- Closes the top of a twin-tube damper's cylinder, guides the rod and houses its seal.
- Datum: the cylinder's upper end face; up is outward.
- Cylinder: 26.9 outside, bored 25.1 for 5.5 mm down. This part must plug it against 60 bar.
- Outer tube: bore 36 from −2 mm up, 35.1 below that. The space between the tubes is the oil reservoir, at up to 2 bar.
- Steel cap, hole 14: its underside is at +15 and holds everything down against 2,400 N.
- Bought parts to house: bush 11 × 13 × 12; rod seal 11 × 26 × 7, which may see only reservoir pressure and no clamp force; O-ring 32 × 2 against the outer tube.
- A plastic buffer, 18 mm across at its end, strikes the underside at −5 with 1,720 N.
- Oil up to 100 °C. 30,000 a year.

Plug, bearing seat, seal pocket and O-ring groove must all be concentric. I press and sinter the shape in steel, then grip it by the plug and turn the flange, groove, pocket and bush seat in one holding. The plug is turned after that, on an expanding mandrel in the bush seat, so it runs true with the rest. Steam treatment closes the pores against oil.

The plug is 25.13 across and 5 long, a 0.03 mm press fit in the cylinder. The flange above it is 35.95 across and 15 high, and stands on the cylinder's end.

The seal's pocket is 7.2 deep for a 7 mm seal, so the cap bears only on the steel rim: 2,400 N / 387 mm² = 6 MPa. Oil that passes the bush collects under the seal. A 2 mm hole at 45° drains it through the lower chamfer into the reservoir, so the seal never sees cylinder pressure.

The O-ring's groove is 32.85 at its floor and 2.65 wide. It leaves 1.58 mm for the 2 mm cord, about 21% squeeze, and 3.4 mm of wall to the pocket.

The model, in FreeCAD:

```python
"""Rod guide. Its flange stands on z = 0; the bush sits in the plug's bore, the seal in the pocket above it."""

import FreeCAD as App
import Part
from FreeCAD import Vector

MOUTH_D = 36
PLUG_SEAT_D = 25.1
PLUG_D, PLUG_L = PLUG_SEAT_D + 0.03, 5  # pressed into the cylinder's bored end
GUIDE_D, GUIDE_T, GUIDE_CHAMFER = MOUTH_D - 0.05, 15, 2.5  # the cap bears on its rim, steel on steel
GUIDE_EDGE = 0.5  # lead-in of its seats
DRAIN_D = 2
BEARING_D = 13
SEAL_D = 26
SEAL_L = 7
POCKET_L = SEAL_L + 0.2  # the seal lies in the guide, clear of the clamp
GLAND_D, GLAND_W, GLAND_LAND = 32.85, 2.65, 2.5  # the O-ring's groove, and the land above it
GLAND_Z = GUIDE_T - GLAND_LAND - GLAND_W  # the groove's lower wall
DRAIN = Vector((GUIDE_D - GUIDE_CHAMFER) / 2, 0, GUIDE_CHAMFER / 2)
DRAIN_DIR = Vector(1, 0, -1).normalize()

floor = GUIDE_T - POCKET_L
profile = [
    (BEARING_D / 2, -PLUG_L),
    (PLUG_D / 2, -PLUG_L),
    (PLUG_D / 2, 0),
    (GUIDE_D / 2 - GUIDE_CHAMFER, 0),
    (GUIDE_D / 2, GUIDE_CHAMFER),
    (GUIDE_D / 2, GUIDE_T - GUIDE_EDGE),
    (GUIDE_D / 2 - GUIDE_EDGE, GUIDE_T),
    (SEAL_D / 2 + GUIDE_EDGE, GUIDE_T),
    (SEAL_D / 2, GUIDE_T - GUIDE_EDGE),
    (SEAL_D / 2, floor),
    (BEARING_D / 2 + GUIDE_EDGE, floor),
    (BEARING_D / 2, floor - GUIDE_EDGE),
]
points = [Vector(r, 0, z) for r, z in profile]
guide = Part.Face(Part.makePolygon(points + points[:1])).revolve(Vector(0, 0, 0), Vector(0, 0, 1), 360)
gland = Part.makeCylinder(GLAND_D / 2 + GLAND_W, GLAND_W, Vector(0, 0, GLAND_Z)).cut(
    Part.makeCylinder(GLAND_D / 2, GLAND_W, Vector(0, 0, GLAND_Z))
)
# from under the seal to the reservoir
drain = Part.makeCylinder(DRAIN_D / 2, 2 * GUIDE_D, DRAIN - DRAIN_DIR * GUIDE_D, DRAIN_DIR)

result = guide.cut(gland).cut(drain)
Part.show(result)
```
